Background: a pair of driven wheels rocks 3° each way about a fore-and-aft pin, so that both stay on an uneven floor. The block joins pin and wheels.

From the pin's axis:
- Pin 69.9 mm. It runs in two flanged bushes, 85 mm outside, 55 long, flange 110 x 5, one pressed in from each end.
- Two side plates carrying wheels and gears are welded on, inner faces 100 mm apart, from 46 mm below the pin downwards. Each has a 50 mm opening, 190 mm below the pin, that the block must close against grease.
- Rubber buffers, 40 mm across, hang 52 mm to each side, undersides 59.5 mm up; they end the rocking.
- Motors leave 390 mm fore and aft for block, fork cheeks and pin ends.
- Load 165 kN down on the pin, with 17.7 kN of traction at the floor, 410 mm below, or 40 kN there in an emergency stop.
- Quantity: 40 a year.

Traction sets the length along the pin. It tips the block with 17.7 x 0.41 = 7.3 kNm, which the two bushes take as a couple. In a 180 mm block their centres are 130 mm apart: 56 kN from tipping and 82 from the load, or about 37 MPa on the worse bush. An emergency stop briefly makes that 55; in a 140 mm block it would be 70.

The block is flame-cut from S355, since it must weld to the side plates. At 40 a year a forging die isn't worth having. A flame cut 180 mm deep can lean by 2 mm, so the waist's sides and the top are cut 4 mm full and milled to size before welding: the sides hold the wheels' plates parallel, and the top sets the gap to the buffers.

The waist is 100 mm wide, to fit between the plates, and runs down to 280 mm below the pin, past their openings. Above the plates it widens to 148 mm. That leaves 31 mm beside each bush and puts steel under the full width of the buffers. The top is 56 mm up, 3.5 mm short of them.

A 74 mm way runs through; an 85 mm seat, 56 mm deep, is bored in each end after welding.

The part in build123d (millimetres):

```python
"""Rocker block.

The pin's axis is z, from one end face of the block; y points up.
ROCK_Z, BLOCK_LOW and SHOULDER_Z are heights above the floor.
"""

from build123d import *

ROCK_Z = 410
BUSH_D = 85
BUSH_L = 55
BLOCK_T = 180
BLOCK_LOW = 130
WAIST = 50
SHOULDER_Z = 466
BLOCK_HALF = 74
BLOCK_WAY = 74
STANDING = (Align.CENTER, Align.CENTER, Align.MIN)


def holes(diameter, points):
    """Round holes in the open sketch."""
    with Locations(*points):
        Circle(diameter / 2, mode=Mode.SUBTRACT)


def symmetric(*half):
    """An outline whose right half is given from the bottom up."""
    Polygon(*half, *[(-x, y) for x, y in reversed(half)], align=None)


def step(diameter, z0, z1, mode=Mode.ADD):
    """A round step from z0 to z1 in the open part."""
    with Locations((0, 0, z0)):
        Cylinder(diameter / 2, z1 - z0, align=STANDING, mode=mode)


def bored(diameter, z0, z1):
    step(diameter, z0, z1, Mode.SUBTRACT)


def rim(part, diameter, z):
    """The round edge of that diameter about the z axis, at that height."""
    return [e for e in part.edges().filter_by(GeomType.CIRCLE)
            if abs(e.radius - diameter / 2) < 1e-3 and (e.arc_center - Vector(0, 0, z)).length < 1e-3]


waist = WAIST
thick = BLOCK_T

with BuildPart() as part:
    with BuildSketch():
        symmetric((waist, BLOCK_LOW - ROCK_Z), (waist, -44), (BLOCK_HALF, -20), (BLOCK_HALF, SHOULDER_Z - ROCK_Z))
        holes(BLOCK_WAY, [(0, 0)])
    extrude(amount=thick)
    bored(BUSH_D, 0, BUSH_L + 1)
    bored(BUSH_D, thick - BUSH_L - 1, thick)
    chamfer(rim(part, BUSH_D, 0) + rim(part, BUSH_D, thick), 1)

result = part.part
```
